- Darkens the surround of a red LED display and five red lamps, and closes their openings against dust. Needed: 20,000 a year.
- Datum: x from the panel's middle, y up from the drive's middle, z from the panel floor, in mm.
- In front: a glued film with a window 41.4 × 13.6 at (0, 27) and five 2.2 holes at y 38, pitch 8.2. It lies on the panel floor.
- Behind: housing openings of 42.6 × 14.8 and 3.6 diameter on the same centres. The housing gets a seat sunk to suit the filter, so that the film stays flat.
- The lamps end at z -0.55 and the display at z -0.75; neither may touch.
- Key openings begin below y 14.7, and the panel ends at y 42.1 and x ±29.5.

A single piece can cover the window and all five lamps, so I cut one rectangle instead of six small ones. Clear red polycarbonate passes the LEDs' light and dulls the rest.

At 46 × 22.4 mm, centred at y 29.5, it overlaps the housing's display opening by 1.7 mm at the sides and 1.3 mm below, and the lamp openings by 0.9 mm above. It stays 3.6 mm clear of the keys.

The film is 0.254 mm thick. That leaves 0.3 mm to the lamps and 0.5 mm to the display, and needs only a shallow seat in the housing. A flat shape with 1 mm corners comes straight off a steel-rule die.

CAD program (build123d, mm):

```python
"""Display filter. The origin is the middle of its back, which lies at (0, 29.5, -0.254) from the brief's datum."""

from build123d import *

FILTER = (46, 22.4)
FILM = 0.254
size = FILTER
thickness = FILM
radius = 1

with BuildPart() as piece:
    with BuildSketch():
        RectangleRounded(*size, radius)
    extrude(amount=thickness)

result = piece.part
```
